A press ram drives a punch through this block, which also sets where the punch rests. z runs forward from the rear face of the mould's moving die plate. Behind that lies a 5 mm insulating sheet, with a 50 mm hole for the ram.
- Ram: 40 mm across, 15 kN, stroke 1 mm, with an 8 mm rod moving inside it.
- Rear cover: 44 mm bore, z 0 to 10; its front face is the rest stop. A 4 mm dowel in it reaches z 15, 26 mm above the axis, and must keep the block from turning.
- Room ahead of the cover: 62 mm bore to z 42.
- Punch: 44 mm rear face at z 40, M6 threads 14.5 mm above and below the axis. An insert's 19.9 mm head lies in it and must be trapped.
- Return spring: 48 mm inside, 56 outside, from z 16 to 42.
- Ejector rod inside: 9.7 mm to z 9, then 13.9 to 36.1; it rests on a step at z 9.
- 40 a year, up to 120 °C.

One turned piece does all of it. A 43.8 mm rear end fits the cover's bore and takes the ram. A 60 mm flange from z 10 to 16 rests on the cover and carries the spring. A 44 mm nose passes inside the spring to the punch.

The rest position of the punch depends on one length, from the flange's rear face to the nose: 30 mm. Those two faces are ground.

The bore is 10 mm up to z 9 and 14 beyond. The step stops the ejector rod, and the 14 mm mouth is small enough to trap the insert's 19.9 mm head. Two M6 screws go through from behind, their heads in counterbores 9 mm deep, out of the ram's way. A 4.3 mm hole in the flange slides on the dowel.

The ram's 15 kN bears on about 990 mm², or 15 N/mm². Pre-hardened P20 is ample and needs no treatment after turning.

The model, in FreeCAD:

```python
"""Drive block."""

import FreeCAD as App
import Part
from FreeCAD import Vector

EDGE = 0.4
ROOT = 0.5
COVER_T = 10
FLANGE_W = 16
PUNCH_W = 40
ROD_SEAT_W = 9
PUNCH_DOWEL_V = 26
DRIVE_CBORE = (11, 9)
DRIVE_SCREWS = [(0, 14.5), (0, -14.5)]


def cylinder(d, start, end, u=0, v=0):
    """An upright cylinder from one z to another."""
    return Part.makeCylinder(d / 2, end - start, Vector(u, v, start))


def rims(shape, places):
    """The round edges with these diameters and z."""
    return [e for e in shape.Edges if isinstance(e.Curve, Part.Circle)
            and any(abs(2 * e.Curve.Radius - d) < 0.001 and abs(e.CenterOfMass.z - z) < 0.001
                    for d, z in places)]


# Turned piece
outside = cylinder(43.8, 0, COVER_T).multiFuse([
    cylinder(60, COVER_T, FLANGE_W),
    cylinder(44, FLANGE_W, PUNCH_W),
])
inside = cylinder(10, 0, ROD_SEAT_W).fuse(cylinder(14, ROD_SEAT_W, PUNCH_W))
part = outside.cut(inside).removeSplitter()

# Square edges are chamfered and roots rounded
roots = [(43.8, COVER_T), (44, FLANGE_W), (14, ROD_SEAT_W)]
edges = [(43.8, 0), (60, COVER_T), (60, FLANGE_W), (44, PUNCH_W),
         (14, PUNCH_W), (10, ROD_SEAT_W), (10, 0)]
part = part.makeFillet(ROOT, rims(part, roots))
part = part.makeChamfer(EDGE, rims(part, edges))

# Screws
holes = []
for u, v in DRIVE_SCREWS:
    holes.append(cylinder(6.6, -1, PUNCH_W + 1, u, v))
    holes.append(cylinder(DRIVE_CBORE[0], -1, DRIVE_CBORE[1], u, v))

# Dowel
holes.append(cylinder(4.3, COVER_T - 1, FLANGE_W + 1, 0, PUNCH_DOWEL_V))

for hole in holes:
    part = part.cut(hole)

result = part
Part.show(result)
```
